Back half of a children's robot's head: the child carries the robot by it, and the loudspeaker plays through it.

Datum: seam plane, centre line, head's underside. x is to the robot's left.
- Front half: oval, 214 x 169 mm; screw bosses at (±87, 134) and (±84, 29), tips 1.7 mm behind the seam, and at (0, 155.5), tip 9 mm behind.
- Depth available: 75 mm.
- Loudspeaker's mounting disc: 74 mm, 48 mm opening, 57 mm behind the seam, height 81; four screws on an 83 mm circle.
- Socket fronts about 36 mm behind the seam, at (x, height): lamp (34, 21.9), key (23, 21.9), reset (15.5, 22.4), USB-A (0, 20.7), card (0, 26.5), jacks (-14.5 and -24, 21.9), Type-C (-34, 22.8).
- Neck: 38 x 26 mm on the seam; its tray rests at height 11, screws at (±26, 7.3).
- Ears: 37.6 mm sleeves, height 83.
- Grip: 40 N upward, one hand.
- 50,000 a year.

Everything here can face backwards, so one ABS moulding, 2.2 mm thick and 75 mm deep, takes it all without slides. The grip is a pocket drawn with the cavity, wide enough for a child's hand. The fifth head screw sits deep inside it, where it hardly shows.

The sockets need a thin wall for plugs to reach, so a recess brings a 1.4 mm floor up to them.

The grille has 213 holes in the shell itself, about 1,020 mm² open against 1,810 mm² of loudspeaker opening. Each is narrowest halfway through the wall and opens at 4° both ways, so that a pin from each mould half meets there. Eighty blind dimples let the pattern fade out. A ring behind it seats the disc and keeps the sound from leaking into the head.

Two ribs carry the neck's tray, so lifting bears on plastic and not on screws. The pocket's strength at 40 N is to be tested.

CAD program (build123d, mm):

```python
"""Head rear. y = 0 is the seam, and y runs to the back; z = 0 is the table that the robot stands on, so the head's underside lies at z = 128."""

import math
from functools import cache
from build123d import *

WIDTH = 220
HEIGHT = 297
FRONT, REAR = -1, 1
WALL = 2.2
RIB = 1.3
DRAFT, CORE_DRAFT = 0.75, 0.6
PLAY = 0.15  # between mouldings
LIP = 1.7  # the front shells' lips and bosses reach so far past the seam
PAST = 4  # skins run so far past the seam before they are trimmed
BOSS, PILOT, CLEAR, WELL = 5.4, 2.05, 2.9, 5.5  # for 2.6 mm thread-forming screws
TUBE, WELL_LIP = 1.4, 0.3  # wall round a screw's well, and the radius that blunts its mouth where the skin is steep
CORNER, ROOT = WALL / 2, 0.6  # inside radii: between walls, and at the roots of ribs and bosses
VESTIGE = 0.6  # room left for a gate's stub
HEAD_Z, HEAD_BOTTOM, HEAD_HALF, HEAD_BACK = 209, 128, 107, 75
HEAD_FULL, CROWN_FULL, BACK_FULL = 2.6, 2.3, 2.1  # 2 is an ellipse, more is squarer: at the seam, at the grille, from the side
FACE_Y, FACE_Z, FACE_TILT = -42, 220.5, 18
RIM_HALF, RIM_HIGH, RIM_FULL, RIM_ROUND = 101, 76.5, 2.75, 2.5
HEAD_SCREWS = [(s * x, z) for x, z in ((87, 262), (84, 157)) for s in (1, -1)]
EAR_Z, EAR_TOP, EAR_FOOT, EAR_FOOT_X = 211, 22.5, (31, 37), 97
EAR_RING = 42
EAR_SLEEVE = 37.6
EAR_T = 1.7
EAR_GATE = 2, 0.9  # wide and deep, at the back of the ring's rim
HANDLE_Z, HANDLE_HALF, HANDLE_HIGH, HANDLE_Y, HANDLE_DEEP, HANDLE_ROUND = 275, 45, 14, 66, 53, 2.5
HANDLE_SCREW_Z, HANDLE_JOINT_Y, HANDLE_SEAT_Y = 283.5, 9, 13
GRILLE_D, GRILLE_DRAFT, DIMPLE_D, DIMPLE_DEEP = 83, 4, 2.4, 0.4
GRILLE = [(0, 1, 3.2, 0), (5, 6, 3.2, 0), (9.8, 12, 3.1, 0), (14.5, 18, 3, 0), (19, 24, 2.8, 0), (23, 32, 2.5, 0), (27, 40, 2.3, 0), (30.3, 40, 2.1, 0.5), (33.5, 40, 2.1, 0)]  # radius, holes, diameter, stagger
DIMPLES = [(36.6, 40, 0.5), (39.4, 40, 0)]
PORT_Z, PORT_WIDE, PORT_HIGH, PORT_Y, PORT_WALL = 150.5, 82, 16, 38, 1.4
PORT_SLOPE_Z, PORT_NOTCH = 154.2, 19  # the top of the recess slopes at 45 degrees, but for a notch at the card slot
LAMP_X, REAR_KEY_X, RESET_X, JACK_X, USB_C_X = 34, 23, 15.5, (-14.5, -24), -34
FACE = Plane((0, FACE_Y, FACE_Z), x_dir=(1, 0, 0), z_dir=(0, -math.cos(math.radians(FACE_TILT)), math.sin(math.radians(FACE_TILT))))
PLATE_T = 1.8
BAFFLE_Y = 57
BAFFLE_D = 74
BAFFLE_SCREW_R = 41.5
NECK = (38, 26)
NECK_ROUND = 3
NECK_TAPER = 3
DECK_Z = 125.6
TRAY_Z = 139
SEAT_X = 33
NECK_SCREW_X = 26
NECK_SCREW_Z = {"head": 135.3, "body": 119.5}
MAIN_Z = 152.4
BOARD_T = 1.2
CARD_HOLDER = (13.85, 1.7, 15.95)
JACK_Z, USB_A_Z, USB_C_Z, CARD_Z = MAIN_Z - 2.5, MAIN_Z - 3.7, MAIN_Z - 1.65, MAIN_Z + BOARD_T + CARD_HOLDER[1] / 2
REAR_KEY = (9, 6)


def slope(angle):
    return math.tan(math.radians(angle))


def toward(side, x=0, y=0, z=0):
    """A place whose z points along the shell's pull, from the seam to the wall on that side."""
    return Plane((x, y, z), x_dir=(1, 0, 0), z_dir=(0, side, 0)).location


def oval(half, up, down, full, count=36):
    """A closed curve between an ellipse (full = 2) and a rectangle, starting at the bottom."""
    points = []
    for k in range(count):
        s, c = math.sin(math.tau * k / count), -math.cos(math.tau * k / count)
        r = (abs(s) ** full + abs(c) ** full) ** (-1 / full)
        points.append((half * s * r, (up if c > 0 else down) * c * r))
    return Wire([Edge.make_spline(points, periodic=True, parameters=list(range(count + 1)))])


def dome(half, up, down, deep, full, side_full, tip_full=None, lean=0.0):
    """An oval that closes over deep along z. It starts a little under z = 0, and its tip is a flat of about a millimetre."""
    first, last, sections = -math.asin(min(PAST / deep, 0.3)), math.acos(0.7 / half), []
    for k in range(15):
        a = first + (last - first) * k / 14
        r = (abs(math.sin(a)) ** side_full + math.cos(a) ** side_full) ** (-1 / side_full)
        rise, size = r * math.sin(a), r * math.cos(a) * (1 - lean * r * math.sin(a))
        sections.append(Pos(0, 0, deep * rise) * oval(half * size, up * size, down * size, full + ((tip_full or full) - full) * rise ** 2))
    return Solid.make_loft(sections)


def facing(side, solid, x=0, y=0, z=0):
    """Stands a dome up, with its tip to that side."""
    return Pos(x, y, z) * Rot(0, 0, 90 + 90 * side) * Rot(90, 0, 0) * solid


class Oval(BaseSketchObject):
    def __init__(self, half, up, down, full, mode=Mode.ADD):
        super().__init__(Face(oval(half, up, down, full)), mode=mode)


class Boss(BasePartObject):
    """Round, d across at z = 0, growing by the draft over its length (shrinking, if the draft is negative)."""

    def __init__(self, d, length, draft=DRAFT, mode=Mode.ADD):
        super().__init__(Solid.make_cone(d / 2, d / 2 + length * slope(draft), length), mode=mode)


class Pin(BasePartObject):
    """Round and straight, from z = 0."""

    def __init__(self, d, length, mode=Mode.ADD):
        super().__init__(Solid.make_cylinder(d / 2, length), mode=mode)


class Pilot(BasePartObject):
    """A cored hole for a thread-forming screw, from z = 0, with a lead-in and draft."""

    def __init__(self, d, deep):
        r = d / 2
        outline = Wire.make_polygon([(0, 0, 0), (r + 0.3, 0, 0), (r, 0, 0.3), (r - deep * slope(CORE_DRAFT), 0, deep), (0, 0, deep)])
        super().__init__(Solid.revolve(Face(outline), 360, Axis.Z), mode=Mode.SUBTRACT)


class Block(BasePartObject):
    """A rib, pad or pocket, wide x high at z = 0 with corners of that radius, growing by the draft over its length."""

    def __init__(self, wide, high, length, radius=0.0, draft=DRAFT, mode=Mode.ADD):
        ends = []
        for z, more in ((0, 0), (length, length * slope(draft))):
            end = Wire.make_rect(wide + 2 * more, high + 2 * more, Plane.XY.offset(z))
            ends.append(end.fillet_2d(radius + more, end.vertices()) if radius else end)
        super().__init__(Solid.make_loft(ends, ruled=True), mode=mode)


def half_space(side, y=0):
    """All that lies beyond y on that side."""
    return Solid.make_box(600, 300, 600, Plane((-300, y - 300 * (side < 0), -150)))


def webs(side, screws, centre_z, start):
    """Ribs that tie the screw bosses to the wall beside them."""
    with BuildPart() as part:
        for x, z in screws:
            with Locations(toward(side, x, start, z) * Rot(0, 0, -side * math.degrees(math.atan2(z - centre_z, x))) * Pos(6, 0)):
                Block(12, 2.4, 45, draft=CORE_DRAFT)
    return part.part


def brow(t, inset=0.0):
    """The front shell's section at t, from the seam (0) to the face's rim (1): its plane leans back as it goes."""
    tilt, ease = math.radians(FACE_TILT * t), 0.3 * t + 0.7 * t * abs(t)
    rise = RIM_HIGH * math.cos(math.radians(FACE_TILT))
    up, down = ((seam + (rise - seam) * ease) / math.cos(tilt) for seam in (HEIGHT - HEAD_Z, HEAD_Z - HEAD_BOTTOM))
    plane = Plane((0, FACE_Y * t, HEAD_Z + (FACE_Z - HEAD_Z) * ease), x_dir=(1, 0, 0), z_dir=(0, -math.cos(tilt), math.sin(tilt)))
    return plane * Rot(0, 0, 180) * oval(HEAD_HALF + (RIM_HALF - HEAD_HALF) * ease - inset, down - inset, up - inset * (1 + 0.1 * t), HEAD_FULL + (RIM_FULL - HEAD_FULL) * ease)


@cache
def skull(side, inset=0.0):
    """The head's egg on that side of the seam."""
    if side == FRONT:
        return Solid.make_loft([brow(t, inset) for t in (-0.2, 0, 0.2, 0.4, 0.6, 0.8, 1)])
    return facing(REAR, dome(HEAD_HALF - inset, HEIGHT - HEAD_Z - inset, HEAD_Z - HEAD_BOTTOM - inset, HEAD_BACK - inset, HEAD_FULL, BACK_FULL, CROWN_FULL), z=HEAD_Z)


def ear_plane(hand, x=WIDTH / 2):
    return Plane((hand * x, 0, EAR_Z), x_dir=(0, 0, 1), z_dir=(hand, 0, 0))


def ear_cone(hand, inset):
    """The cone that rises from the head to an ear; inside, it ends at the floor that the ear clasps."""
    sections = []
    for x in (EAR_FOOT_X - 6, WIDTH / 2 - (EAR_T + inset) * (inset > 0)):
        t = (WIDTH / 2 - x) / (WIDTH / 2 - EAR_FOOT_X)
        long, high = (EAR_TOP + (r - EAR_TOP) * t - 1.35 * inset for r in EAR_FOOT)
        sections.append(ear_plane(hand, x) * Rot(0, 0, 90) * oval(long, high, high, 2))
    return Solid.make_loft(sections, ruled=True)


def handle_pocket(inset):
    return facing(FRONT, dome(HANDLE_HALF + inset, HANDLE_HIGH + inset, HANDLE_HIGH + inset, HANDLE_DEEP + inset, 2.5, 3, lean=0.1), y=HANDLE_Y, z=HANDLE_Z)


def port_recess(inset):
    floor = PORT_Y - inset * PORT_WALL / WALL
    with BuildPart() as recess:
        with Locations(toward(REAR, 0, floor, PORT_Z)):
            Block(PORT_WIDE + 2 * inset, PORT_HIGH + 2 * inset, 30, PORT_HIGH / 2 - 1.5 + inset, draft=2)
        with Locations(*[Pos(s * (PORT_NOTCH / 2 + inset + 20), floor, PORT_SLOPE_Z + 0.6 * inset) * Rot(45, 0, 0) for s in (1, -1)]):
            Block(40, 40, 10, draft=3, mode=Mode.SUBTRACT)
    return recess.part


def new_edges_of(part, *bodies):
    """The edges along which the first body meets the others."""
    def on(body, edge):
        return body.shells()[0].distance_to(edge @ 0.37) < 0.02
    return [e for e in part.edges() if on(bodies[0], e) and any(on(b, e) for b in bodies[1:])]


@cache
def head_skin(side, inset=0.0):
    with BuildPart() as skin:
        add(skull(side, inset))
        if side == FRONT and inset:
            split(bisect_by=FACE.offset(-PLATE_T - inset), keep=Keep.BOTTOM)
        elif side == FRONT:
            fillet(skin.faces().filter_by(GeomType.PLANE).sort_by(Axis.Y)[0].edges(), RIM_ROUND)
        else:
            for hollow, radius in ((handle_pocket(inset), HANDLE_ROUND), (port_recess(inset), 0.8)):
                add(hollow, mode=Mode.SUBTRACT)
                if not inset:
                    fillet(new_edges_of(skin.part, skull(side), hollow), radius)
        add([ear_cone(hand, inset) for hand in (1, -1)])
    return skin.part


def head_outline(inset):
    """The head's outline at the seam, left out at the ears and the neck: what lies outside the room is the lip."""
    with BuildSketch(Plane.XZ) as outline:
        with Locations((0, HEAD_Z)):
            Oval(HEAD_HALF - inset, HEIGHT - HEAD_Z - inset, HEAD_Z - HEAD_BOTTOM - inset, HEAD_FULL)
        with Locations((HEAD_HALF, EAR_Z), (-HEAD_HALF, EAR_Z)):
            Rectangle(30, 2 * (EAR_FOOT[1] - 4 + inset), mode=Mode.SUBTRACT)
        with Locations((0, HEAD_BOTTOM)):
            Rectangle(2 * (SEAT_X + 3 + inset), 30, mode=Mode.SUBTRACT)
    return outline.sketch


def neck_section(more=0.0):
    """Square enough to key head and body; its ends taper from the seam, for the moulds."""
    half, deep = NECK[0] / 2 + more, NECK[1] / 2 + more
    corner = half - deep * slope(NECK_TAPER)
    with BuildSketch() as section:
        Polygon((half, 0), (corner, deep), (-corner, deep), (-half, 0), (-corner, -deep), (corner, -deep), align=None)
        fillet([v for v in section.vertices() if abs(v.Y) > 1], NECK_ROUND + more)
    return section.sketch


def neck_opening(more=PLAY):
    with BuildPart() as opening:
        extrude(Pos(0, 0, DECK_Z - 3) * neck_section(more), amount=TRAY_Z - DECK_Z + 2)
    return opening.part


def neck_seat(side):
    """Ribs on the head's floor that carry the neck's tray."""
    with BuildPart() as ribs:
        with Locations(*[toward(side, s * SEAT_X, 0, TRAY_Z - 7) for s in (1, -1)]):
            Block(RIB, 14, 50)
    return ribs.part


NECK_BOSSES = {shell: [toward(side, s * NECK_SCREW_X, 0, NECK_SCREW_Z[shell]) for s in (1, -1)] for shell, side in (("head", REAR), ("body", FRONT))}


def ear_seats():
    with BuildPart() as seats:
        for hand in (1, -1):
            with Locations(ear_plane(hand, WIDTH / 2 - EAR_T)):
                Pin(EAR_RING + 2 * PLAY, 5)
                Pin(EAR_RING + 2 * VESTIGE, EAR_GATE[1] + 0.15)  # a groove for the stub of the ring's gate
            with Locations(ear_plane(hand, WIDTH / 2 - EAR_T - WALL - 1)):
                Pin(EAR_SLEEVE + 2 * PLAY, 5)
    return seats.part


def head_wells(more=0.0):
    """The sunk seats of the five screws that close the head."""
    with BuildPart() as wells:
        with Locations(*[toward(REAR, x, LIP + WALL - more, z) for x, z in HEAD_SCREWS], toward(REAR, 0, HANDLE_SEAT_Y - more, HANDLE_SCREW_Z)):
            Boss(WELL + 2 * more, 45, CORE_DRAFT)
    return wells.part


def ring_of(radius, count, stagger):
    return [(radius * math.sin(math.tau * (k + stagger) / count), radius * math.cos(math.tau * (k + stagger) / count)) for k in range(count)]


BAFFLE_SCREWS = ring_of(BAFFLE_SCREW_R, 4, 0.5)


@cache
def head_rear_shell():
    with BuildPart() as ring:  # round the grille, for the baffle
        with Locations(toward(REAR, 0, BAFFLE_Y, HEAD_Z)):
            Boss(BAFFLE_D, 20)
            Boss(BAFFLE_D - 2 * RIB, 20, -DRAFT, mode=Mode.SUBTRACT)
    with BuildPart() as room:
        above, below = head_skin(REAR, WALL).split(Plane.XY.offset(PORT_Z), Keep.BOTH)
        add(above)
        fillet(new_edges_of(room.part, skull(REAR, WALL), port_recess(WALL)), CORNER)  # over the sockets' recess, where it is deep
        fillet(new_edges_of(room.part, skull(REAR, WALL), handle_pocket(WALL)), ROOT)
        add(below)
        add([ring.part, neck_seat(REAR)], mode=Mode.SUBTRACT)
        fillet(room.edges(Select.NEW), ROOT)
        with Locations(toward(REAR, 0, BAFFLE_Y, HEAD_Z)):
            with Locations(*BAFFLE_SCREWS):
                Boss(BOSS, 20, mode=Mode.SUBTRACT)
            with PolarLocations(BAFFLE_SCREW_R - 2.6, 4, 45):
                Block(5, RIB, 20, mode=Mode.SUBTRACT)
        with Locations(*[toward(REAR, x, LIP, z) for x, z in HEAD_SCREWS], toward(REAR, 0, HANDLE_JOINT_Y, HANDLE_SCREW_Z)):
            Boss(WELL + 2 * TUBE, 36, CORE_DRAFT, mode=Mode.SUBTRACT)
        with Locations(*NECK_BOSSES["head"]):
            Boss(BOSS, 36, CORE_DRAFT, mode=Mode.SUBTRACT)
            with Locations((0, BOSS)):
                Block(RIB, 2 * BOSS, 30, mode=Mode.SUBTRACT)  # ties the boss to the floor
        add(webs(REAR, HEAD_SCREWS, HEAD_Z, LIP + 0.5), mode=Mode.SUBTRACT)
    with BuildPart() as shell:
        add(head_skin(REAR) & half_space(REAR))
        add(head_wells(), mode=Mode.SUBTRACT)
        fillet([edge for edge in shell.edges(Select.NEW) if abs((edge @ 0.5).X) > HANDLE_HALF], WELL_LIP)
        add(room.part, mode=Mode.SUBTRACT)
        extrude(head_outline(WALL / 2 - 0.1), amount=-LIP - PLAY, mode=Mode.SUBTRACT)
        add([ear_seats(), neck_opening()], mode=Mode.SUBTRACT)
        with Locations(*[toward(REAR, x, 0, z) for x, z in [*HEAD_SCREWS, (0, HANDLE_SCREW_Z)]]):
            Pin(CLEAR, HANDLE_SEAT_Y + 1, mode=Mode.SUBTRACT)
        with Locations(*[toward(REAR, x, BAFFLE_Y, HEAD_Z + z) for x, z in BAFFLE_SCREWS]):
            Pilot(PILOT, 8.5)
        with Locations(*NECK_BOSSES["head"]):
            Pilot(PILOT, 15)
        with BuildSketch(Plane.XZ.offset(-PORT_Y - 1)):
            with Locations((LAMP_X, JACK_Z)):
                Circle(1.75)  # 3 mm lamp
            with Locations((REAR_KEY_X, JACK_Z)):
                SlotOverall(REAR_KEY[0] + 2 * PLAY, REAR_KEY[1] + 2 * PLAY)
            with Locations((RESET_X, JACK_Z + 0.5)):
                Circle(0.7)
            with Locations((0, USB_A_Z)):
                RectangleRounded(13.6, 6.2, 0.4)  # USB-A socket
            with Locations((0, CARD_Z)):
                RectangleRounded(12, 1.6, 0.4)  # microSD card
            with Locations(*[(x, JACK_Z) for x in JACK_X]):
                Circle(2.7)  # 3.5 mm jack sockets
            with Locations((USB_C_X, USB_C_Z)):
                SlotOverall(9.4, 3.7)  # USB Type-C socket
        extrude(amount=PORT_WALL + 1.2, mode=Mode.SUBTRACT)
    return shell.part


def back_of_head(x, z):
    """The plane that touches the head's back, x and z from the grille's middle."""
    point, normal = max(skull(REAR).find_intersection_points(Axis((x, 0, HEAD_Z + z), (0, 1, 0))), key=lambda hit: hit[0].Y)
    return Plane(point, z_dir=normal)


def grille_waists():
    """Each hole is narrowest halfway through the wall: that point, and the diameter there."""
    return [(back_of_head(*place).origin - (0, WALL / 2, 0), d) for radius, count, d, stagger in GRILLE for place in ring_of(radius, count, stagger)]


@cache
def grille_hole(d):
    mouth = d / 2 + WALL * slope(GRILLE_DRAFT)
    return Solid.revolve(Face(Wire.make_polygon([(0, 0, -WALL), (mouth, 0, -WALL), (d / 2, 0, 0), (mouth, 0, WALL), (0, 0, WALL)])), 360, Axis.Z)


def grille_dimples():
    """The pattern runs out in blind holes inside a fine line."""
    with BuildPart() as line:
        with Locations(toward(REAR, 0, BAFFLE_Y, HEAD_Z)):
            Boss(GRILLE_D - 0.3, 20)
            Boss(GRILLE_D - 0.7, 20, -DRAFT, mode=Mode.SUBTRACT)
        add(skull(REAR, DIMPLE_DEEP), mode=Mode.SUBTRACT)
    floors = [back_of_head(*place).offset(-DIMPLE_DEEP) for ring in DIMPLES for place in ring_of(*ring)]
    return [line.part, *[(toward(REAR, *floor.origin) * Pos(0, 0, -2) * Solid.make_cone(DIMPLE_D / 2 - 0.3, DIMPLE_D / 2 + 0.3, 4)).split(floor) for floor in floors]]


with BuildPart() as shell:
    add(head_rear_shell())
    add([*[toward(REAR, *waist) * grille_hole(d) for waist, d in grille_waists()], *grille_dimples()], mode=Mode.SUBTRACT)

result = shell.part
```
